Two of these plates form a gripper's head, one above and one below the jaws; we need 800 a year. The datum is the middle of the edge where the plate's rear face, on the body, meets its face toward the jaws.

The body offers two M4 threads, 11.3 mm either side and 4.8 mm up, with 6.2 mm of usable thread. Two 3 mm dowels stand out 4 mm at 6 mm either side, also 4.8 mm up. Each jaw slides on a hardened steel rib, 2.94 mm wide and reaching 1.77 mm into the plate, centred 3.5 mm ahead of the body. The ribs travel out to 29 mm on each side. Every jaw puts about 2 N m on this plate, trying to twist its rib in plan.

Over each jaw's guide sits a pressed-in grease cup, 8.03 mm in diameter, 5 mm long, with a 6 mm bore open toward the jaw. Dust is light. Room: 13 mm up, 15 mm ahead.

Hardened ribs sliding in aluminium call for a hard surface, so the plate is milled from 6061-T6 flat bar and hard anodised. It is 61 mm long, 14 deep and 9 thick.

The groove is 3 mm wide and 1.8 mm deep, and the 25 µm coat leaves the rib 0.035 mm of play. It is 59.2 mm long and blind, which gives the ribs 0.6 mm spare at each end and keeps the plate's ends closed.

The dowel holes are masked from the coat, so they keep a slip fit of 0.02 mm and set the plate's position without adjustment. The M4 × 16 screws sit in counterbores 4.2 mm deep, which leaves them 6.2 mm for the body's thread. I keep the counterbores to 7.5 mm, and even so only 0.44 mm of wall remains outside them, and 0.24 mm at the chamfered mouth.

The cup seats are 8 mm in diameter and 6 mm deep, 24.5 mm either side, with 1.2 mm of metal left above the groove. They are masked too, since the coat would raise the cups' press from 0.03 to 0.055 mm. A 1.5 mm hole feeds grease through.

CAD program (CadQuery, mm):

```python
"""Cheek. Origin: the middle of the edge between the face on the body and the face toward the jaws."""

from math import cos, radians, tan
import cadquery as cq

POINT = 140  # drill point
EDGE = 0.2
LEAD_IN = 0.3
HEAD_L, CHEEK_W, CHEEK_T, CHANNEL = 61, 14, 9, 13
CHEEK_PCD = 32
CHEEK_CBORE_D = 7.5
CHEEK_CBORE = 4.2
CHEEK_SCREW_AT = CHEEK_PCD / 2 * cos(radians(45))
CHEEK_HOLE = 4.3  # ISO 273 fine
DOWEL_D = 3
DOWEL_Y = 6
DOWEL_REAM = 4.5
DOWEL_DRILL = 5.2
DOWEL_PILOT, DOWEL_SLIP = 2.8, 0.02
GROOVE_X, GROOVE_W, GROOVE_DEPTH, GROOVE_L = 3.5, 3, 1.8, 59.2  # for the jaws' ribs
CUP_X, CUP_Y, CUP_D, CUP_SUNK = CHEEK_W / 2, 24.5, 8, 1  # brass cups that keep a store of grease over each jaw
CUP_L = 5
FEED_D, FEED_X = 1.5, 4  # from a cup into the groove


def dowel_hole():
    """A reamed hole along +X from x = 0, with a chamfered mouth and a drill's point."""
    r, pilot_r = (DOWEL_D + DOWEL_SLIP) / 2, DOWEL_PILOT / 2
    return (
        cq.Workplane("XY")
        .polyline(
            [
                (0, 0),
                (0, r + LEAD_IN),
                (LEAD_IN, r),
                (DOWEL_REAM, r),
                (DOWEL_REAM, pilot_r),
                (DOWEL_DRILL, pilot_r),
                (DOWEL_DRILL + pilot_r / tan(radians(POINT / 2)), 0),
            ]
        )
        .close()
        .revolve(360, (0, 0), (1, 0))
    )


screw_z = CHEEK_SCREW_AT - CHANNEL / 2
top = cq.Workplane("XY", origin=(0, 0, CHEEK_T))
outside = cq.Workplane("YZ", origin=(CHEEK_W, 0, screw_z))

cheek = cq.Workplane("XY").box(CHEEK_W, HEAD_L, CHEEK_T, centered=(False, True, False)).edges().chamfer(EDGE)
groove = cq.Workplane("XY").center(GROOVE_X, 0).slot2D(GROOVE_L, GROOVE_W, 90).extrude(GROOVE_DEPTH)
cheek = cheek.cut(groove)
cheek = cheek.newObject(cheek.faces("<Z").val().innerWires()[0].Edges()).chamfer(LEAD_IN)

# Seats of the grease cups, and their feed holes
cheek = (
    cheek.copyWorkplane(top)
    .pushPoints([(CUP_X, CUP_Y), (CUP_X, -CUP_Y)])
    .hole(CUP_D, CUP_SUNK + CUP_L)
    .faces(">Z")
    .edges("%CIRCLE")
    .chamfer(LEAD_IN)
)
cheek = cheek.copyWorkplane(top).pushPoints([(FEED_X, CUP_Y), (FEED_X, -CUP_Y)]).hole(FEED_D)

# Screws and dowels
cheek = (
    cheek.copyWorkplane(outside)
    .pushPoints([(CHEEK_SCREW_AT, 0), (-CHEEK_SCREW_AT, 0)])
    .cboreHole(CHEEK_HOLE, CHEEK_CBORE_D, CHEEK_CBORE)
)
for y in (DOWEL_Y, -DOWEL_Y):
    cheek = cheek.cut(dowel_hole().translate((0, y, screw_z)))

result = cheek
```
